This part joins the robot's head to the top of its column; 2,000 a year. Datum: the front faces of the two uprights, midway between them, at their lower threads.

- Each upright is 20 mm wide, centred at x ±160, with M5 threads at heights 0 and 20.
- The display's panel ends at height −14.
- The front shell is screwed on at (±110, 9) and must be free to grow up and down.
- The head's neck, 140 x 42 mm, sits on a face that leans 40 degrees back from upright. The middle of that face is 40 mm behind the datum and 105 mm above it.
- The neck takes four M4 screws, ±55 mm across and ±9 mm along the slope. A 61 x 19 mm connector passes through its middle, with M3 screws at ±40 mm.

Worst load: a slap on the stop button, 110 N downward, 220 mm behind the uprights' front faces.

One bend is enough: an upright cross member and a tongue that leans back 40 degrees. It is laser-cut from 4 mm S355 and folded with an inside radius of 4 mm.

The cross member is 340 x 38 mm, spans both uprights and closes the top of the frame. The tongue is 150 wide, slightly more than the neck. At the bend the slap gives 110 N × 0.22 m = 24 N m on 150 × 4² / 6 = 400 mm³, about 60 MPa. Beside the connector's slot, 64 x 22 mm, and its two screw holes, some 80 mm of width remains for about 20 N m, so roughly 90 MPa. S355 leaves a reserve for harder blows.

The cross member's ends are in torsion and will let the head nod a little.

The front shell's two screws pass upright slots, 7 x 5 mm, so the plastic can grow. Only the connector's M3 holes are tapped; the head's screws pass through 4.5 mm holes.

CAD program (CadQuery, mm):

```python
"""Neck plate. The top cross member, whose tongue bends back to carry the head.

It is drawn where it stands in the robot: x across, -y to the front, z up from the floor. The brief's datum lies at (0, -214, 1019).
"""

from math import cos, radians, sin, tan
import cadquery as cq

SIDES = (-1, 1)
CLEAR = {3: 3.4, 4: 4.5, 5: 5.5, 6: 6.6}  # clearance holes, ISO 273 medium
SHELL_HOLE, SHELL_SLOT = 5, 7  # the tall mouldings are located by one pair of screws; the others pass slots


def corners(x, y, about=(0, 0)):
    return [(about[0] + sx * x, about[1] + sy * y) for sx in SIDES for sy in SIDES]


def pair(x, y=0):
    return [(s * x, y) for s in SIDES]


LEAN = 40
SHELL_BOSS_X, SHELL_BOSS_Z = 110, (325, 472, 1028)
HEAD = cq.Location((0, -192, 1228), (1, 0, 0), 90 - LEAN)
NECK_L = 42
NECK_Y = -68
NECK_Z = -80
NECK_SCREW_X = 55
NECK_PORT = (64, 22)
NECK_SCREWS = corners(NECK_SCREW_X, 9, (0, NECK_Y))
PLUG_SCREW_X = 40
FRAME_X = 160
FRAME_FRONT = -214
FRAME_W = 20
NECK_PLATE_T, NECK_PLATE_Z, NECK_PLATE_W, NECK_PLATE_SCREW_Z = 4, (1010, 1048), 150, (1019, 1039)


def folded(start, bend, tip, t, width):
    """A sheet bent back by LEAN, from the corners of its middle line in y and z; the inside radius is one thickness."""
    mitre = t / 2 * tan(radians(LEAN / 2))
    across = (t / 2 * cos(radians(LEAN)), -t / 2 * sin(radians(LEAN)))
    inside = (bend[0] + t / 2, bend[1] - mitre)
    outside = (bend[0] - t / 2, bend[1] + mitre)
    return (
        cq.Workplane("YZ", origin=(-width / 2, 0, 0))
        .polyline([
            (start[0] + t / 2, start[1]),
            inside,
            (tip[0] + across[0], tip[1] + across[1]),
            (tip[0] - across[0], tip[1] - across[1]),
            outside,
            (start[0] - t / 2, start[1]),
        ])
        .close()
        .extrude(width)
        .edges(cq.selectors.NearestToPointSelector((0, *inside)))
        .fillet(t)
        .edges(cq.selectors.NearestToPointSelector((0, *outside)))
        .fillet(2 * t)
    )


NECK_PLATE_SCREWS = [p for z in NECK_PLATE_SCREW_Z for p in pair(FRAME_X, z)]

t, y = NECK_PLATE_T, FRAME_FRONT - NECK_PLATE_T / 2
_, tip_y, tip_z = (HEAD * cq.Location((0, NECK_Y + NECK_L / 2 + 2, NECK_Z - t / 2))).toTuple()[0]

tongue = folded(
    (y, NECK_PLATE_Z[0]),
    (y, tip_z - (tip_y - y) / tan(radians(LEAN))),
    (tip_y, tip_z),
    t,
    NECK_PLATE_W,
)

plate = (
    cq.Workplane("XZ", origin=(0, FRAME_FRONT, 0))
    .center(0, sum(NECK_PLATE_Z) / 2)
    .rect(2 * FRAME_X + FRAME_W, NECK_PLATE_Z[1] - NECK_PLATE_Z[0])
    .extrude(t)
    .edges("|Y")
    .fillet(4)
)
plate_holes = (
    cq.Workplane("XZ", origin=(0, FRAME_FRONT, 0))
    .pushPoints(NECK_PLATE_SCREWS)
    .circle(CLEAR[5] / 2)
    .pushPoints(pair(SHELL_BOSS_X, SHELL_BOSS_Z[-1]))
    .slot2D(SHELL_SLOT, SHELL_HOLE, 90)
    .extrude(t)
)

neck_holes = (
    cq.Workplane(cq.Plane(HEAD * cq.Location((0, 0, NECK_Z))))
    .pushPoints(NECK_SCREWS)
    .circle(CLEAR[4] / 2)
    .pushPoints(pair(PLUG_SCREW_X, NECK_Y))
    .circle(1.5)
    .pushPoints([(0, NECK_Y)])
    .slot2D(*NECK_PORT)
    .extrude(-t)
)

result = tongue.union(plate).cut(plate_holes).cut(neck_holes)
```
